- Shuts the foot of a gripper's housing under its electronics, and draws heat from the motor's power stage.
- Datum: the ceiling of the housing's foot recess, on the axis, Z up.
- Recess: 85 mm across, 2.9 mm deep, open beyond y = ±35.5, where two lugs fill it once the cover is on. M3 threads at (-12, ±30.5), (12, -30.5) and (22, 30.5).
- Two 4 mm dowels pass up at (-5, ±31.5).
- Main board: underside at z = 1.8, its plugs down to z = -0.2 within 73 × 51 mm. A soft heat pad, 10 × 20 × 3 mm, goes under the power stage at (14.6, -10.5) and should be lightly squeezed.
- Sensor board: 50.5 × 16 mm, round-ended, long along Y; its screw heads reach z = -6.3.
- Flange below: a dish 56 × 22 mm, round-ended, down to z = -8.4; elsewhere its face is at z = -2.9.
- 500 a year.

Most of the cover can be thin, but the sensor board's screws hang 6.3 mm down and need a well. A pressed sheet would need a tool, which 500 a year hardly repays. So plate and well are milled as one from 6061-T6 flat bar, which also spreads the heat.

The plate is 2.5 mm thick and lies 0.4 mm inside the foot. The well is 55 × 21 mm outside, with walls and floor of 1.1 mm. That leaves 0.5 mm under the screw heads and 0.5 mm to the flange's dish.

A relief of 0.8 mm over 73 × 51 mm clears the plugs by 0.6 mm. It also leaves 2.6 mm under the board for the 3 mm pad, which is squeezed by about an eighth.

The dowels pass in notches that are open to the edge. The screws are countersunk to keep the underside flat. Their uneven pattern lets the cover on one way round only.

The part in build123d (millimetres):

```python
"""Bottom cover. Z up; the origin is on the axis at the plate's underside, 2.5 below the recess's ceiling."""

import math
from build123d import *

CLEAR = {2: 2.2, 2.5: 2.9, 3: 3.4, 4: 4.5, 6: 6.6}
SUNK_HEAD = 2.24  # ISO 10642, times the thread
SUNK_KEY = {2: 1.3, 3: 2}
SUNK_UNDER = 0.1  # countersunk heads lie this far under their face
SINK = {d: SUNK_HEAD * d + 2 * SUNK_UNDER for d in SUNK_KEY}
FLANGE_DOWELS = [(-5, -31.5), (-5, 31.5)]
LUG_BACK = 35.5
RECESS_D = 85
DOWEL_D = 4
FOOT_SCREW_Y = 30.5
COVER_SCREWS = [(-12, -FOOT_SCREW_Y), (12, -FOOT_SCREW_Y), (-12, FOOT_SCREW_Y), (22, FOOT_SCREW_Y)]
COVER_T, COVER_PLAY, COVER_RELIEF = 2.5, 0.3, 0.8
DOWEL_NOTCH_W = DOWEL_D + 2 * COVER_PLAY  # the flange's dowels pass the cover in notches that are open to its edge
RELIEF_PLAN = (73, 51, 14)  # room for the plugs under the main board
WELL_L, WELL_W, WELL_H, WELL_WALL = 55, 21, 5.4, 1.1  # the encoder board lies in a well of the cover


def well_plan(z, grow=0):
    with BuildSketch(Plane.XY.offset(z)) as plan:
        SlotOverall(WELL_L + 2 * grow, WELL_W + 2 * grow, rotation=90)
    return plan.sketch


def from_below(points, z=0):
    return Locations(*[Location((x, y, z), (180, 0, 0)) for x, y in points])


with BuildPart() as cover:
    with BuildSketch():
        Circle(RECESS_D / 2 - COVER_PLAY)
        Rectangle(RECESS_D, 2 * (LUG_BACK - COVER_PLAY), mode=Mode.INTERSECT)
        for x, y in FLANGE_DOWELS:
            SlotCenterPoint((x, math.copysign(LUG_BACK, y)), (x, y), DOWEL_NOTCH_W, mode=Mode.SUBTRACT)
    extrude(amount=COVER_T)
    extrude(well_plan(0), -WELL_H)
    extrude(well_plan(COVER_T, -WELL_WALL), WELL_WALL - WELL_H - COVER_T, mode=Mode.SUBTRACT)
    with BuildSketch(Plane.XY.offset(COVER_T)):
        RectangleRounded(*RELIEF_PLAN)
    extrude(amount=-COVER_RELIEF, mode=Mode.SUBTRACT)
    with from_below(COVER_SCREWS):
        CounterSinkHole(CLEAR[3] / 2, SINK[3] / 2, counter_sink_angle=90)

result = cover.part
```
